- Turns the work on a cylindrical grinder. The shaft runs between dead centres with a carrier clamped on its end, and this pin pushes the carrier round.
- It stands on a steel drive plate of 220 mm diameter, which has an M12 thread, 28 mm deep, 92 mm off the axis.
- The centre's point, where the shaft begins, is 60 mm ahead of the plate's face. The carrier may sit anywhere on the first 25 mm of shaft.
- Torque: 46 N m steady, 70 N m at most, at up to 220 r/min.
- It has to come off with a spanner when a chuck is used.
- Coolant and grit, two shifts a day.
- One per machine, 200 a year.

To meet every carrier, the pin stands 60 + 25 = 85 mm out of the plate. At 70 N m it pushes with 70 / 0.092 = 760 N, in the worst case at its very tip.

It is turned from 19 mm hexagon bar, so the spanner flats need no milling. The hexagon stays on for the first 10 mm, and the rest is 14 mm round. Where the round begins, the stress is 760 x 75 / (3.14 x 14³ / 32) = 212 N/mm². C45 bears that; a 10 mm pin would see 580.

The hexagon's face, not the thread, should take the bending. For that the face must stay shut all round. It is roughly a ring, 19 mm outside and 12 mm inside, and starts to open when the moment exceeds the clamping force times (19² + 12²) / (8 x 19) = 3.32 mm. So the pin must be tightened to at least 760 x 85 / 3.32 = 19.5 kN, about 47 N m on the spanner. That loads the 9.3 mm neck with 287 N/mm², or some 380 with the twist of tightening. Cold-drawn C45 bar, which yields at about 410 in this size, bears that; normalised bar, at about 305, does not. The neck is a 3 mm undercut that lets the face sit flat on the plate. Below it are 15 mm of M12 thread.

The model, in CadQuery:

```python
"""Driver pin."""

from math import sqrt
import cadquery as cq


def relieved(d, pitch):
    """DIN 76: the diameter of the groove in which a thread runs out."""
    return round(d - 1.5 * pitch - 0.1, 1)


pin = (
    cq.Workplane("XY", origin=(0, 0, -18))
    .circle(12 / 2).extrude(15)
    .faces(">Z").workplane().circle(relieved(12, 1.75) / 2).extrude(3)
    .faces(">Z").workplane().circle(14 / 2).extrude(85)
    .faces("<Z or >Z").edges().chamfer(1)
)
hexagon = cq.Workplane("XY").polygon(6, 2 * 19 / sqrt(3)).extrude(10)

result = pin.union(hexagon)
```
